This part hangs a robot's leg from a gearbox and turns it. Heights are from the worm wheel's middle plane, the datum.

- Lower ball bearing: 12 mm bore, from −23.45 to −18.45. Its flange rests on the gearbox's floor from above.
- Upper ball bearing: 8 mm bore, from 18.05 to 24.05. Its flange rests under the lid.
- Worm wheel: 10 mm bore, its hub reaching down to −18.4. It drives with up to 3.5 N m.
- Leg's plate: top face at −42.3, 6.35 mm thick, with an 8 mm hole on the axis.
- An angle sensor above the lid, its underside at 24.3, reads a magnet on the axis from 1 mm away. The magnet sits in a brass cup, 6 mm across and 4 high.
- The leg pushes up when it stands and pulls down when lifted. One-leg stance adds 7.4 N m of tilt.
- The part is fitted from below, with bearings and wheel already in the box.
- Forty a year.

Fitting from below means that every diameter must shrink upward: a 15.5 mm neck, then 12, 10 and 8 mm. The shaft is turned with its flange from 42CrMo4 bar and nickel-plated.

A standing leg pushes the shoulder under the 8 mm end against the upper bearing, whose flange bears on the lid. A lifted leg hangs from the worm wheel, whose hub rests on the lower bearing. No nut or clip is needed.

A 3 mm spring pin through wheel and shaft carries both this weight and the torque: 3.5 N m on 10 mm is 350 N, or just under 80 MPa of shear on the pin's hollow section. Its hole is also the weakest place in bending, at about 115 MPa, which the steel bears easily.

The flange, 36 mm across and 4 mm thick, takes four countersunk M3 screws into the leg's plate. A short spigot centres it. In the top end, a pocket holds the brass cup, which keeps the steel from shorting the magnet's field.

The part in build123d (millimetres):

```python
"""Yaw shaft. z = 0 is the worm's height."""

from math import cos, radians, sin
from build123d import *

Y = Vector(0, 1, 0)
Z = Vector(0, 0, 1)
HIGH = (Align.CENTER, Align.CENTER, Align.MAX)
lead_in = 0.3
play = 0.05
clear = {2: 2.4, 2.5: 2.9, 3: 3.4, 4: 4.5}
sink = {2: 4.6, 2.5: 5.7, 3: 6.8}
dowel_d = 3
plate_t, sole_t, fork_len = 6.35, 1, 35
shank_len, thigh_len = 342, 335
foot_z = sole_t + plate_t
ankle_z = foot_z + fork_len
knee_z = ankle_z + shank_len
hip_z = knee_z + thigh_len
disc_z = hip_z + fork_len
F698 = (8, 19, 6, 22, 1.5)
F6801 = (12, 21, 5, 23, 1.1)
carrier_d, carrier_h = 6, 4  # a brass cup keeps the yaw magnet off its steel shaft, which would short the field
spigot_d = 8
spigot_h = 2
box_h = 47.625
box_t = 4.7625
yaw_flange_d, yaw_flange_t, yaw_neck_d, yaw_neck_h, yaw_screw_r, yaw_seat_d = 36, 4, 15.5, 14.5, 13.5, 10
box_z = disc_z + plate_t + yaw_flange_t + yaw_neck_h + box_h / 2
room_z = box_h / 2 - box_t
spot_depth = 0.5  # the bearings' flanges lie on spot faces, not on the tube's raw inside
seat_z = room_z + spot_depth
wheel_pin = -10


def frame(origin, z_dir=Z, x_dir=None):
    return Location(Plane(origin, x_dir=x_dir, z_dir=z_dir))


def ring(r, count, start=0):
    return [(r * cos(radians(start + 360 * k / count)), r * sin(radians(start + 360 * k / count))) for k in range(count)]


def holes(mouths, out, d, depth, mouth_d=0):
    """Holes from mouths on a face that looks toward out; mouth_d is that of a 90 degree countersink or lead-in."""
    with Locations(*[frame(p, out) for p in mouths]):
        Cylinder(d / 2, depth, align=HIGH, mode=Mode.SUBTRACT)
        if mouth_d:
            Cone(d / 2, mouth_d / 2, (mouth_d - d) / 2, align=HIGH, mode=Mode.SUBTRACT)


def half_section(*points):
    """The sketch of a turned piece, from (radius, z) corners."""
    with BuildSketch(Plane.XZ) as sketch:
        Polygon(*points, align=None)
    return sketch.sketch


yaw_screws = ring(yaw_screw_r, 4, 45)
wheel_foot = F6801[4] - seat_z + play
yaw_flange_z, yaw_top = disc_z + plate_t - box_z, box_h / 2 - 0.5

spigot, low, top = spigot_d / 2 - 0.02, F6801[0] / 2, F698[0] / 2
neck_z, step_z, shoulder_z, end = -seat_z + F6801[4] - F6801[2] - 0.1, wheel_foot - 0.2, seat_z - F698[4], yaw_top
flange_top = yaw_flange_z + yaw_flange_t
with BuildPart() as part:
    revolve(half_section((0, yaw_flange_z - spigot_h), (spigot - lead_in, yaw_flange_z - spigot_h), (spigot, yaw_flange_z - spigot_h + lead_in), (spigot, yaw_flange_z),
                         (yaw_flange_d / 2, yaw_flange_z), (yaw_flange_d / 2, flange_top - lead_in), (yaw_flange_d / 2 - lead_in, flange_top),
                         (yaw_neck_d / 2 + 1, flange_top), (yaw_neck_d / 2, flange_top + 1), (yaw_neck_d / 2, neck_z), (low, neck_z), (low, step_z - lead_in), (low - lead_in, step_z),
                         (yaw_seat_d / 2 - 0.01, step_z), (yaw_seat_d / 2 - 0.01, shoulder_z - 0.2), (yaw_seat_d / 2 - 0.2, shoulder_z), (top, shoulder_z),
                         (top, end - 0.5), (top - 0.5, end), (0, end)), Axis.Z)
    holes([(x, y, flange_top) for x, y in yaw_screws], Z, clear[3], yaw_flange_t, sink[3])
    holes([(0, yaw_seat_d / 2, wheel_pin)], Y, dowel_d, yaw_seat_d)
    holes([Z * end], Z, carrier_d, carrier_h)

result = part.part
```
